A survey drone's hollow body has front and rear skins, 1.15 mm thick, which meet edge to edge just behind the payload bay; this frame joins them there and supports the wing deck. Taking x aft from the seam and z down from the deck's flat underside, the body is 149 mm wide outside and its belly lies at z = 98.5; three 2.2 mm tapping screws enter each flank of the rear skin, at x = 16 and 29 on z = 64 and at x = 35 on z = 40, while leads run up to 64 mm from the middle at z = 35 to 55 and in a bundle close under the deck. A 3 g landing on the rear legs bends the seam with about 27 N m, and 100 frames are needed a year.

The frame has to follow a doubly curved skin, back a seam and reach six screws. Sintered PA12 does that in one piece without a tool.

The rim is a strap 18 mm wide and about 1.5 mm thick, 9 mm under each skin. Landing puts 27 N m / 98 mm, about 275 N, across the belly. Over roughly 120 x 9 mm of glue that is 0.25 MPa, so the strap needs no more width.

A 2 mm web just behind the seam keeps the rim in shape. Its opening is 132 mm wide, which clears the leads by 2 mm a side, and it has no top member, so the middle bundle passes under the deck. The flanks end 0.1 mm below the deck for glue.

Only 10 mm high tabs reach aft to the screws, since a full band would add weight there for nothing. Each screw has a 6 mm boss with a 1.7 mm pilot hole.

The part in FreeCAD (millimetres):

```python
"""Rear bay frame. Its rim is the strap under the seam between the front and rear skins; tabs reach aft from it to the screws.

Here z runs up, not down: the seam lies at x = 178 and the deck's underside at z = 200.
"""

import math
import FreeCAD as App
import Part
from FreeCAD import Vector

BOND = 0.2  # glue line, and the play of printed seats
PILOT = 1.7  # for the 2.2 tapping screws
POD = [
    (-387, 3, 164, 170, 2.0, 2.0, 167),
    (-384, 12, 157, 178, 2.1, 2.1, 167),
    (-374, 24, 149, 190, 2.2, 2.2, 168),
    (-355, 37, 143, 203, 2.4, 2.4, 170),
    (-325, 49, 139, 218, 2.6, 2.7, 173),
    (-303, 57, 129, 227, 2.8, 3.0, 175),
    (-283, 62, 110, 233, 3.0, 3.4, 175),
    (-255, 67, 103, 239, 3.3, 3.9, 176),
    (-205, 72, 102, 246, 3.7, 4.2, 177),
    (-144, 75, 102, 250, 4.0, 4.5, 178),
    (-40, 76, 102, 253, 4.4, 4.5, 178),
    (100, 76, 102, 255, 4.0, 4.5, 180),
    (220, 73, 101, 252, 3.5, 4.5, 184),
    (285, 67, 101, 246, 3.2, 4.2, 186),
    (315, 63, 112, 242, 3.0, 3.2, 186),
    (380, 52, 129, 233, 2.7, 2.6, 186),
    (450, 39, 147, 221, 2.4, 2.2, 186),
    (547, 19, 166, 204, 2.0, 2.0, 185),
]
WALL = 1.15
LINING = WALL + 0.18  # frames lie this far under the surface, on a bead of glue
LIP = (WALL + BOND, 2.8)  # faces of a lap under the skin
DRAFT = 0.026  # slope of back and belly at the seam between the halves
SPLIT_X, STRAP = 178, 9  # the front and rear skins meet on a strap
SADDLE_X = (-70, 294)  # the wing's saddle is the top of the pod between these
DECK_Z = 203
DECK_T = 3
FRAME_X, FRAME_T = (-141, -50, 33, 182, 328, 402), 2  # nose, battery, front and rear of the bay, legs, boom
FRAME_TABS = [(136, (194, 207)), (160, (213,))]  # screws in the flanks behind the strap: z, and x of each
BAY_OPENING = 66
SIDES = (-1, 1)  # left, right


def between(rows, x):
    """The row of a table at x, on curves that pass through its rows and never overshoot them."""
    steps = [b[0] - a[0] for a, b in zip(rows, rows[1:])]
    rates = [[(v - u) / h for u, v in zip(a, b)] for a, b, h in zip(rows, rows[1:], steps)]
    slopes = [rates[0], *([2 * p * q / (p + q) if p * q > 0 else 0 for p, q in zip(a, b)] for a, b in zip(rates, rates[1:])), rates[-1]]
    k = min(max(sum(r[0] <= x for r in rows) - 1, 0), len(steps) - 1)
    h, t = steps[k], (x - rows[k][0]) / steps[k]
    if not 0 <= t <= 1:
        return [v + (x - rows[k + (t > 1)][0]) * s for v, s in zip(rows[k + (t > 1)], slopes[k + (t > 1)])][1:]
    return [(1 + 2 * t) * (1 - t) ** 2 * a + t * (1 - t) ** 2 * h * p + t * t * (3 - 2 * t) * b + t * t * (t - 1) * h * q
            for a, b, p, q in zip(rows[k], rows[k + 1], slopes[k], slopes[k + 1])][1:]


def spaced(a, b, count):
    return [a + (b - a) * k / (count - 1) for k in range(count)]


def hull_row(rows, x, wall=0.0):
    """Half width, bottom, top, fullness and widest line of a body at x, a wall's thickness inside its skin."""
    near = [(between(rows, x + wall * math.sin(a)), wall * math.cos(a)) for a in spaced(-1.4, 1.4, 15)]
    return [min(r[0] - w for r, w in near), max(r[1] + w for r, w in near), min(r[2] - w for r, w in near), *between(rows, x)[3:]]


def hull_y(rows, x, z):
    """How far a body's side stands from its middle at x and z."""
    half, low, top, above, below, mid = hull_row(rows, x)
    share, n = ((z - mid) / (top - mid), above) if z > mid else ((mid - z) / (mid - low), below)
    return half * max(1 - share ** n, 0) ** (1 / n)


def pod_half(x, wall):
    """Points along the right half of the pod's outline, from keel to crown. Toward the middle it runs out straight, at the draft."""
    (half, low, top, above, below, mid), points = hull_row(POD, x, wall), []
    for high, n, way in ((mid - low, below, -1), (top - mid, above, 1)):
        n = -1 / math.log2(((half + wall) * 2 ** (-1 / n) - wall / math.sqrt(2)) / half)  # fuller inside, so that the wall stays even round the corner
        fine = [(half * round(math.cos(t), 12) ** (2 / n), high * math.sin(t) ** (2 / n)) for t in spaced(0, math.pi / 2, 300)]
        touch, crest = max(fine, key=lambda point: point[1] + DRAFT * point[0])
        fine = [(y, z if y > touch else crest + DRAFT * (touch - y)) for y, z in fine]
        run = [0]
        for a, b in zip(fine, fine[1:]):
            run.append(run[-1] + math.dist(a, b))
        for s in spaced(0, run[-1], 21)[::way][way > 0:]:
            i = min(sum(r <= s for r in run), len(run) - 1)
            y, z = (a + (b - a) * (s - run[i - 1]) / (run[i] - run[i - 1]) for a, b in zip(fine[i - 1], fine[i]))
            points.append(Vector(x, y, mid + way * z))
    return points


def pod(x0, x1, wall):
    """The room inside the stretch x0 to x1 of the pod, a wall's thickness under its surface."""
    places = spaced(x0, x1, round((x1 - x0) / 6) + 5)
    surface = Part.BSplineSurface()
    surface.approximate(Points=[pod_half(x, wall) for x in places], DegMin=3, DegMax=3, Continuity=2, Tolerance=0.015, ParamType="ChordLength")
    right = surface.toShape()
    middle, across = Vector(0, 0, 0), Vector(0, 1, 0)
    ends = sorted(right.Edges, key=lambda e: e.CenterOfMass.x)
    caps = [Part.Face(Part.Wire([edge, edge.mirror(middle, across)])) for edge in (ends[0], ends[-1])]
    skin = Part.makeCompound([right, right.mirror(middle, across), *caps])
    skin.sewShape()
    return Part.makeSolid(skin.Shells[0])


def block(x0, x1, y0, y1, z0, z1):
    return Part.makeBox(x1 - x0, y1 - y0, z1 - z0, Vector(x0, y0, z0))


def peg(place, d, top, bottom):
    """A cylinder on the axis of a place, between two heights."""
    point, out = place
    return Part.makeCylinder(d / 2, top - bottom, point + out * bottom, out)


def on_side(rows, x, z, side):
    """A place on a body's flank: its point and the direction outward."""
    point = lambda x, z: Vector(x, side * hull_y(rows, x, z), z)
    aft = point(x + 1, z) - point(x - 1, z)
    out = (point(x, z + 1) - point(x, z - 1)).cross(aft) * side
    out.normalize()
    return point(x, z), out


FRAME_SCREWS = [on_side(POD, x, z, side) for side in SIDES for z, places in FRAME_TABS for x in places]
BOSS_TOP = 2  # a boss under a skin begins this deep


def skin_bosses(places, d):
    return [peg(place, d, -BOSS_TOP, -8) for place in places]


def pilot_holes(places):
    return [peg(place, PILOT, 0, -9) for place in places]


def rounded(x0, x1, y0, y1, z0, z1, radius):
    """A block with its edges along x rounded."""
    plain = block(x0, x1, y0, y1, z0, z1)
    return plain.makeFillet(radius, [e for e in plain.Edges if e.BoundBox.XLength > (x1 - x0) / 2])


def lining(x0, x1, depth=LIP[1]):
    """A band that lies against the inside of the skin."""
    return pod(x0, x1, LINING).cut(pod(x0 - 1, x1 + 1, depth))


UNDER_DECK = block(*SADDLE_X, -90, 90, DECK_Z - DECK_T - BOND / 2, 300)


def flank_tab(z, x0, x1):
    return block(x0, x1, -90, 90, z - 5, z + 5)


end = max(places[-1] for _, places in FRAME_TABS) + 6
bay = lining(SPLIT_X - STRAP, end)
behind = block(SPLIT_X + STRAP, end + 1, -89, 89, 90, 300)
bay = bay.cut(behind.cut([flank_tab(z, SPLIT_X, places[-1] + 5) for z, places in FRAME_TABS]))

x = FRAME_X[3]
opening = rounded(x - 1, x + FRAME_T + 1, -BAY_OPENING, BAY_OPENING, 113, 230, 28)
web = pod(x, x + FRAME_T, LINING + 0.5).cut(opening)

bay = bay.fuse(web).fuse(skin_bosses(FRAME_SCREWS, 6))
bay = bay.cut([UNDER_DECK, *pilot_holes(FRAME_SCREWS)])

result = bay.removeSplitter()
Part.show(result)
```
